Behind the tinted visor of a robot's head, people should see two lit eyes and nothing else. This part makes that so, and joins visor and head.

Datum midway between the ears; y back, z up, in mm.
- Light source: an LED matrix, 116 x 56 and 4 thick, centred at z -7. The eyes are to be 30 wide and 47 high, 72 apart.
- Visor: a 2.5 thick shell, whose inside reaches forward to y -115.5. It has no holes and can't be screwed.
- The head's shell ends in a plane through y -52 that leans back 16 degrees. The visor's edge stops 1.7 before it.
- The head offers screws from behind at x ±76, z 0. They pass its seat at y -46 by 8.

50 a year, indoors.

The mask has to be a light screen, a frame for the visor and a bracket at once. Sintered PA12 gives all three in one piece, and black paint hides it behind the tint.

Its flat front, 2 mm thick, stands at y -97. The matrix is bonded behind it and shines through two oval openings. The side walls are 1.8 mm thick and follow the visor 0.5 mm inside it, so they centre it for bonding.

A rim 1.5 mm thick runs out to the head's surface. The visor is bonded on it, and 0.2 mm remains to the head's shell.

Two 10 mm posts reach back to y -46. Their 2.3 mm pilot holes are 10 mm deep, so thread-forming screws that enter by 8 mm don't bottom.

The part in build123d (millimetres):

```python
"""Face mask. Black behind the visor, but for the two eyes; the visor is bonded on its rim."""

import math
from bisect import bisect
from functools import cache
from itertools import accumulate
from build123d import *

def polar(r, angle):
    return r * math.cos(math.radians(angle)), r * math.sin(math.radians(angle))


def both(points, axis=0):
    """The points and their mirror images."""
    return [tuple(-v if i == axis and flip else v for i, v in enumerate(p)) for p in points for flip in (False, True)]


CUT, KEEP = Mode.SUBTRACT, Mode.INTERSECT
WALL = 2.5  # printed covers
HEAD = [(-118, -107, 107, -73, 60, (3, 2.3)), (-58, -107, 107, -73, 60, (3, 2.3)), (-30, -110, 110, -75, 60, (3, 2.3)), (10, -109, 109, -73, 60, (3, 2.3)), (38, -102, 102, -68, 56, (2.8, 2.3)), (92, -100, 100, -66, 54, (2.7, 2.3))]  # y, x0, x1, z0, z1, fullness
VISOR_Y, VISOR_TILT = -52, 16
EYE, EYE_X, EYE_Z = (30, 47), 36, -7
TAPPING_L = 13
PILOT_D = 2.3
POST_D = 10
POST_GRIP = 5
POST_HOLE = 3.4
POST_WELL = 6.6
MASK_Y = -97
MASK_POSTS = both([(76, 0)])
MASK_RIM = (-1.7, -0.2)


def rod(d, a, b):
    a, b = Vector(a), Vector(b)
    return Solid.make_cylinder(d / 2, (b - a).length, Plane(a, z_dir=b - a))


def block(xs, ys, zs):
    return Solid.make_box(*(abs(b - a) for a, b in (xs, ys, zs)), Plane((min(xs), min(ys), min(zs))))


def across_y(y):
    """The plane at y whose sketch axes are x and z; it looks to the front."""
    return Plane.XZ.offset(-y)


def turned(profile, on=Plane.XY):
    """The solid of a profile (radius, height) about the normal of a plane."""
    face = Face(Wire.make_polygon([on.from_local_coords((r, 0, z)) for r, z in profile]))
    return Solid.revolve(face, 360, Axis(on.origin, on.z_dir))


def prism(outline, on, depth):
    """The solid of a polygon or a flat face, from a plane along its normal."""
    face = Face(Wire.make_polygon(outline)) if isinstance(outline, list) else outline
    return Solid.extrude(on.location * face, on.z_dir * depth)


def section(z, x0, x1, y0, y1, n, tilt=0):
    """A closed outline at height z. n: 2 an ellipse, 6 nearly square; (toward y1, toward y0) if they differ."""
    x, y, count, fine = (x0 + x1) / 2, (y0 + y1) / 2, 28, []
    for k in range(721):
        c, s = polar(1, 90 + k / 2)
        power = n[s < 0] if isinstance(n, tuple) else n
        r = (abs(c) ** power + abs(s) ** power) ** (-1 / power)
        fine.append(Vector(x + (x1 - x) * r * c, y + (y1 - y) * r * s, z + tilt * (y1 - y) * r * s))
    run = [0, *accumulate((b - a).length for a, b in zip(fine, fine[1:]))]
    spots = [(bisect(run, s := run[-1] * k / count) - 1, s) for k in range(count)]
    points = [fine[i] + (fine[i + 1] - fine[i]) * ((s - run[i]) / (run[i + 1] - run[i])) for i, s in spots]
    return Wire([Edge.make_spline(points, periodic=True, parameters=list(range(count + 1)))])


def closing(row, depth, how):
    """Rows that close an end over depth: a "dome", or a barrel about "x" or "y"."""
    z, x0, x1, y0, y1, n = row
    x, y, rows = (x0 + x1) / 2, (y0 + y1) / 2, []
    for f in (0.1, 0.2, 0.3, 0.4, 0.5, 0.6, 0.7, 0.8, 0.87, 0.93, 0.97, 0.99, 1):
        fx, fy = 1 if how == "x" else f, 1 if how == "y" else f
        rows.append((z + depth * (1 - math.sqrt(1 - f * f)), x + (x0 - x) * fx, x + (x1 - x) * fx, y + (y0 - y) * fy, y + (y1 - y) * fy, n))
    return rows


def even(rows):
    """Rows at even steps, on curves that pass through the given ones and never overshoot them."""
    flat = [(*r[:5], *(r[5] if isinstance(r[5], tuple) else (r[5], r[5]))) for r in rows]
    steps = [math.hypot(b[0] - a[0], max(abs(v - u) for u, v in zip(a[1:5], b[1:5]))) for a, b in zip(flat, flat[1:])]
    rates = [[(v - u) / h for u, v in zip(a, b)] for a, b, h in zip(flat, flat[1:], steps)]
    slopes = [rates[0], *([2 * p * q / (p + q) if p * q > 0 else 0 for p, q in zip(a, b)] for a, b in zip(rates, rates[1:])), rates[-1]]
    out, count = [], max(round(sum(steps) / 15), 6)
    for i in range(count):
        s, k = i * sum(steps) / (count - 1), 0
        while k < len(steps) - 1 and s > steps[k]:
            s, k = s - steps[k], k + 1
        t, h = s / steps[k], steps[k]
        r = [(1 + 2 * t) * (1 - t) ** 2 * a + t * (1 - t) ** 2 * h * p + t * t * (3 - 2 * t) * b + t * t * (t - 1) * h * q for a, b, p, q in zip(flat[k], flat[k + 1], slopes[k], slopes[k + 1])]
        out.append((*r[:5], (r[5], r[6])))
    return out


def lofted(rows, wall=0, start=None, end=None, at=Plane.XY):
    """A smooth solid along Z through rows (z, x0, x1, y0, y1, n). start, end: (depth, how) closes that end. With wall: the room inside, which runs past an open end."""
    def slope(k, i):
        a, b = rows[max(k - 1, 0)], rows[min(k + 1, len(rows) - 1)]
        return (b[i] - a[i]) / (b[0] - a[0])

    rows = [(r[0], *(r[i] + wall * math.hypot(1, slope(k, i)) * (1 if i % 2 else -1) for i in range(1, 5)), r[5]) for k, r in enumerate(rows)]
    for way, how in ((1, start), (-1, end)):
        first, *rest = rows[::way]
        first = (first[0] + way * wall * (1 if how else -0.4), *first[1:])
        rows = ((closing(first, way * (how[0] - wall), how[1]) if how else [first]) + rest)[::way]
    return Solid.make_loft([at.location * section(*r) for r in even(rows)])


ALONG_Y = Plane((0, 0, 0), (-1, 0, 0), (0, 1, 0))  # rows run backward, and their y is the height


@cache
def head_skin(wall=0):
    return lofted(HEAD, wall, start=(56, "dome"), end=(50, "dome"), at=ALONG_Y)


def posts(y, points, length=130, hole=POST_HOLE):
    """Posts from wall to wall, for thread-forming screws that draw the two halves together from behind."""
    planes = [Plane((x, y, z), (0, 0, 1), (0, 1, 0)) for x, z in points]
    bore = [(0, POST_GRIP - TAPPING_L - 2), (PILOT_D / 2, POST_GRIP - TAPPING_L - 2), (PILOT_D / 2, 0), (hole / 2, 0), (hole / 2, POST_GRIP), (POST_WELL / 2, POST_GRIP), (POST_WELL / 2, length), (0, length)]
    return [rod(POST_D, (x, y - length, z), (x, y + length, z)) for x, z in points], [turned(bore, p) for p in planes]


def disc(x, y, r):
    return Face(Wire.make_circle(r, Plane((x, y, 0))))


VISOR_PLANE = Plane((0, VISOR_Y, 0), (1, 0, 0), (0, *polar(1, -VISOR_TILT)))  # looks backward
MASK_SEAT = VISOR_Y + 6

_, bores = posts(MASK_SEAT, MASK_POSTS, 5)
with BuildPart() as room:
    add(head_skin(WALL + 2.3))
    add(block((-120, 120), (MASK_Y + 2, 99), (-99, 99)), mode=KEEP)
with BuildPart() as mask:
    add(head_skin(WALL + 0.5))
    add(block((-120, 120), (MASK_Y, 99), (-99, 99)), mode=KEEP)
    split(bisect_by=VISOR_PLANE.offset(MASK_RIM[0]), keep=Keep.BOTTOM)
    add(head_skin() & prism(disc(0, 0, 150), VISOR_PLANE.offset(MASK_RIM[0]), MASK_RIM[1] - MASK_RIM[0]))
    add(room.part, mode=CUT)
    add([rod(POST_D, (x, MASK_Y + 6, z), (x, MASK_SEAT, z)) for x, z in MASK_POSTS])
    add([block((x - 3, x + 3), (MASK_Y + 1, MASK_Y + 12), (z - 3, z + 3)) for x, z in MASK_POSTS])
    add(bores, mode=CUT)
    with BuildSketch(across_y(MASK_Y + 3)):
        with Locations(*both([(EYE_X, EYE_Z)])):
            Ellipse(EYE[0] / 2, EYE[1] / 2)
    extrude(amount=5, mode=CUT)

result = mask.part
```
